- One of two long sides of a chain conveyor for wine bottles; wet, with broken glass at times. Six a year.
- Datum: the drive shaft's position along the conveyor, the top of the base frame, and the side's inner face.
- Base below at 0, deck sheet above at 211. Ends must stay between 390 behind the drive shaft and 3,150 ahead.
- Two 30 mm shafts cross it at height 145, at 0 and 2,880; the second moves out by 85 to tension the chains. They come with sprockets fitted.
- Bearing shelves, 54 wide, are welded outside at both shafts.
- Five 40 mm square cross tubes butt inside at 230, 830, 1,430, 2,030 and 2,630.
- M6 screws 36 outboard: into the base at 230, 1,430 and 2,630; from above at 239, 291, 1,369, 1,421, 1,980 and 2,580, where no nut can be reached.
- An M12 x 1 sensor looks in at 87, at shaft height.
- Chain pull: 1.6 kN.

A channel fills the 211 mm between base and deck and gives both a flange to screw to. I fold it from 4 mm 304, which stands washing and spilt wine without paint for glass to chip. The outline and the shaft slots are laser cut; holes for threads and nuts are drilled after folding.

The flanges point outward and are 58 wide, so they reach as far as the 54 mm shelves on the outer face. The inside stays flat for the cross tubes and clear for the chains.

The shafts arrive with their sprockets on, too big for any round hole. So each end has an open slot, 40 high, and shaft and sprockets slide in lengthwise between the two sides. The slot leaves 5 mm above and below the shaft, and at the far end the shaft can move out by its 85 mm. The side runs from 190 behind the drive shaft to 3,135.

Four millimetres are thin for M6 threads, so the six upper holes are countersunk for blind rivet nuts, flush under the deck. The sensor screws into an M12 x 1 thread, not the coarse M12, and is locked by its own nut.

The model, in OpenSCAD:

```openscad
// Rear conveyor side. x = 0 lies 830 ahead of the drive shaft; y = 0 is the inner face and z = 0 the top of the base.

$fn = 96;
eps = 0.01;

LOOSE_6 = 7.5;  // in sheet, and between weldments
RIVET_HOLE = 9.1;
RIVET_HEAD = 10.7;
DECK_Z = 1300;
DECK_T = 3;
LINK = 45;
TEETH = 12;
RUN_SLATS = 32;
CHAIN_R = LINK / 2 / sin(180 / TEETH);
DRIVE_X = -830;
CONVEYOR_Z = 1231;
TAIL_X = DRIVE_X + 2 * LINK * RUN_SLATS;
SIDE_Y = 632;
SIDE_T = 4;
SIDE_R = 5;
SIDE_FLANGE = 58;
SIDE_X = [-1020, 2305];
SHAFT_SLOT = 40;
COUNTER_X = DRIVE_X + round(CHAIN_R);  // beside the bare teeth of the rear drive sprocket
RUNG_X = [-600, 600, 1800];
BASE_TOP = 1086;
DECK_SCREW_Y = 668;
DECK_SCREW_X = [1150, 1750];
FRAME_FOOT_X = 565;
FRAME_FOOT_SCREWS = 52;
BARREL = 12;

FRAME_SCREW_X = [for (i = [-1, 1], j = [-1, 1]) i * FRAME_FOOT_X + j * FRAME_FOOT_SCREWS / 2];
FLANGE_NUTS = concat(DECK_SCREW_X, FRAME_SCREW_X);

high = DECK_Z - DECK_T - BASE_TOP;
axis = CONVEYOR_Z - BASE_TOP;
line = DECK_SCREW_Y - SIDE_Y;

// A hole up through a sheet that lies on z = 0.
module drill(d) {
    translate([0, 0, -eps])
        cylinder(d = d, h = SIDE_T + 2 * eps);
}

// A hole for a rivet nut, countersunk from the top of a sheet that lies below z = 0.
module rivet_hole() {
    sink = (RIVET_HEAD - RIVET_HOLE) / 2;
    translate([0, 0, -SIDE_T])
        drill(RIVET_HOLE);
    translate([0, 0, -sink])
        cylinder(r1 = RIVET_HOLE / 2, r2 = RIVET_HEAD / 2 + eps, h = sink + eps);
}

// A block section with two rounded corners, inset from the outside of the channel.
module block(inset, radius, end) {
    hull() {
        for (z = [inset + radius, high - inset - radius])
            translate([inset + radius, z])
                circle(radius);
        translate([end - 1, inset])
            square([1, high - 2 * inset]);
    }
}

// The section of the bent sheet.
module folded() {
    difference() {
        block(0, SIDE_R + SIDE_T, SIDE_FLANGE);
        block(SIDE_T, SIDE_R, SIDE_FLANGE + 1);
    }
}

module shaft_slot(from, to) {
    hull()
        for (x = [from, to])
            translate([x, 0, axis])
                rotate([-90, 0, 0])
                    drill(SHAFT_SLOT);
}

// A channel whose flanges point out along y; the shafts slide in through its end slots.
module conveyor_side() {
    difference() {
        translate([SIDE_X[0], 0, 0])
            rotate([90, 0, 90])
                linear_extrude(SIDE_X[1] - SIDE_X[0])
                    folded();

        shaft_slot(SIDE_X[0], DRIVE_X + 10);
        shaft_slot(SIDE_X[1], TAIL_X - 10);

        for (x = FLANGE_NUTS)
            translate([x, line, high])
                rivet_hole();
        for (x = RUNG_X)
            translate([x, line, 0])
                drill(LOOSE_6);
        translate([COUNTER_X, 0, axis])
            rotate([-90, 0, 0])
                drill(BARREL);
    }
}

conveyor_side();
```
